Below the chest screen of a white reception robot sits a small silver panel, seen from close by.

Heights are from the floor; the front is -y, on the body's centre line.

- The shell behind it is 3 mm thick and double curved. Half width x half depth: 96 x 83 at 928 mm; 109 x 90 at 970; 126 x 98 at 1,012; 151 x 104 at 1,054; 182 x 106 at 1,081. The sections are near ellipses up to 950 mm; above that their sides fall back toward the shoulders, by 7 mm at a height of 1,078 mm and 72 mm from the centre line.
- The shell has two 4.5 mm holes along y on the centre line, at 950 and 1,060 mm. The panel must find its place by them, and 6 mm is free behind the shell.
- The screen hides everything above about 1,065 mm. Its shroud stands close before the shell from 1,081 mm up, and the shell has a window from 1,089 mm up.
- Lower limit 900 mm; width 180 mm at most.
- No fixing may show. The panel must not peel when wiped.
- One for each robot, 150 a year.

With no visible fixings, the panel has to be bonded, and it needs something on its back to place it while the adhesive sets. A resin print gives a curved skin and its locating pegs in one piece. A formed sheet would need pegs stuck on.

The skin is 1 mm thick and follows the shell with 0.1 mm for adhesive. Two 4.2 mm pegs enter the 4.5 mm holes. They are 110 mm apart, so 0.3 mm of play cannot turn the panel visibly. They reach some 2 to 3 mm past the shell, inside the free room. Two round pegs would take only 0.3 mm of error in their spacing. A resin print can be that far out over 110 mm, before the shell's own holes are counted. So the upper peg has flats above and below, 1.5 mm apart. Their corners leave it 0.35 mm up or down in the round hole; with the lower peg's 0.15 mm the pair takes 0.5 mm, and the upper peg's sides still keep the panel straight.

The shape widens upward with the chest, from a rounded foot at 918 mm to about 151 mm of width just below its top at 1,078 mm. The top edge ends behind the screen, so its corners need only a 4 mm radius. The lower ones, in full view, have 40 mm. The piece is sanded and painted silver.

CAD program (CadQuery, mm):

```python
"""Chest inlay."""

import math
import cadquery as cq

BODY = ((118, 261, 261), (150, 260, 260), (192, 253, 253), (235, 235, 235), (277, 206, 206), (319, 168, 168),
        (361, 128, 127), (403, 100, 99), (445, 85, 83), (495, 75, 74), (540, 73, 72.1), (585, 76, 74),
        (635, 84, 79), (677, 96, 86), (719, 113, 97), (761, 131, 107), (803, 139, 112.1), (845, 129, 105),
        (866, 114, 95), (884, 98, 85), (902, 92, 81), (928, 96, 83), (970, 109, 90), (1012, 126, 98),
        (1054, 151, 104), (1081, 182, 106), (1098, 213, 107), (1126, 240, 106), (1152, 248, 103), (1176, 240, 97),
        (1194, 215, 90), (1206, 184, 84), (1219, 153, 77), (1237, 104, 66), (1254, 56, 56), (1261, 36, 52))
DRAFT = 0.06  # lean of the shells at their side seam
CHEST_INLAY = ((31, 918, 40), (77, 1078, 4))
CHEST_PEGS, PEG_D = [(0, -81, 950), (0, -99, 1060)], 4.2
PEG_FLATS = 1.5  # across the upper peg's flats, which free it up and down in its hole
TRIM = 1
TAPE = 0.1
RING_R = 261


def peg(d, at, length):
    """A peg that points to the front."""
    return cq.Workplane("XZ", origin=at).circle(d / 2).extrude(length)


def ease(low, high, value):
    t = min(max((value - low) / (high - low), 0), 1)
    return t * t * (3 - 2 * t)


def body_point(row, turn):
    """A point of the body's front half: an ellipse with draft at the seam, drawn in toward the shoulders."""
    width, depth, z = row.toTuple()
    past, turn = max(-turn, turn - math.pi, 0), min(max(turn, 0), math.pi)
    rise = math.sin(turn) - past
    x = (width - DRAFT * depth * rise * abs(math.cos(turn))) * math.cos(turn)
    return cq.Vector(x, -depth * rise * (1 - ease(0, 200, abs(x)) * ease(950, 1090, z) / 4), z)


def stations(rows, count):
    """Rows at even steps on a fair curve through the given ones, each with its slope."""
    curve = cq.Edge.makeSpline([cq.Vector(width, depth, z) for z, width, depth in rows])
    return [(curve.positionAt(k / count), curve.tangentAt(k / count)) for k in range(count + 1)]


def under(point, row, slope, turn, inset):
    """The point that lies inset below the surface."""
    here = point(row, turn)
    along = point(row, turn + 0.001) - point(row, turn - 0.001)
    inward = along.cross(point(row + slope * 0.1, turn) - here).normalized()
    return here + inward * inset


def half_section(points):
    return cq.Wire.assembleEdges([
        cq.Edge.makeSpline(points, parameters=list(range(len(points)))),
        cq.Edge.makeLine(points[-1], points[0]),
    ])


def body_section(row, slope, inset):
    return [under(body_point, row, slope, j * math.pi / 20, inset) for j in range(-1, 22)]


def body_form(inset, low, high):
    """The body's front half as a solid, inset below its surface; it runs a little past the seam."""
    rows = [s for s in stations(BODY, 90) if low <= s[0].z <= high]
    wires = []
    for k, (row, slope) in enumerate(rows):
        points = body_section(row, slope, inset)
        if k in (0, len(rows) - 1):
            points = [cq.Vector(p.x, p.y, points[6].z) for p in points]
        wires.append(half_section(points))
    return cq.Workplane(obj=cq.Solid.makeLoft(wires))


def form_behind(corners, inset):
    """The stretch of the body that a panel lies on."""
    return body_form(inset, corners[0][1] - 40, corners[-1][1] + 40)


corners = CHEST_INLAY
lift = TAPE
thickness = TRIM
lower_tip, upper_tip = CHEST_PEGS
(low_x, low_z, low_r), (high_x, high_z, high_r) = corners

upper_peg = peg(PEG_D, upper_tip, 20).intersect(
    cq.Workplane(origin=upper_tip).box(2 * PEG_D, 50, PEG_FLATS)
)
room = form_behind(corners, -lift).cut(peg(PEG_D, lower_tip, 20)).cut(upper_peg)
skin = (
    cq.Workplane("XZ")
    .polyline([(low_x, low_z), (high_x, high_z), (-high_x, high_z), (-low_x, low_z)])
    .close()
    .extrude(RING_R + 10)
    .edges("|Y and <Z").fillet(low_r)
    .edges("|Y and >Z").fillet(high_r)
    .intersect(form_behind(corners, -lift - thickness))
    .cut(room)
)

result = skin
```
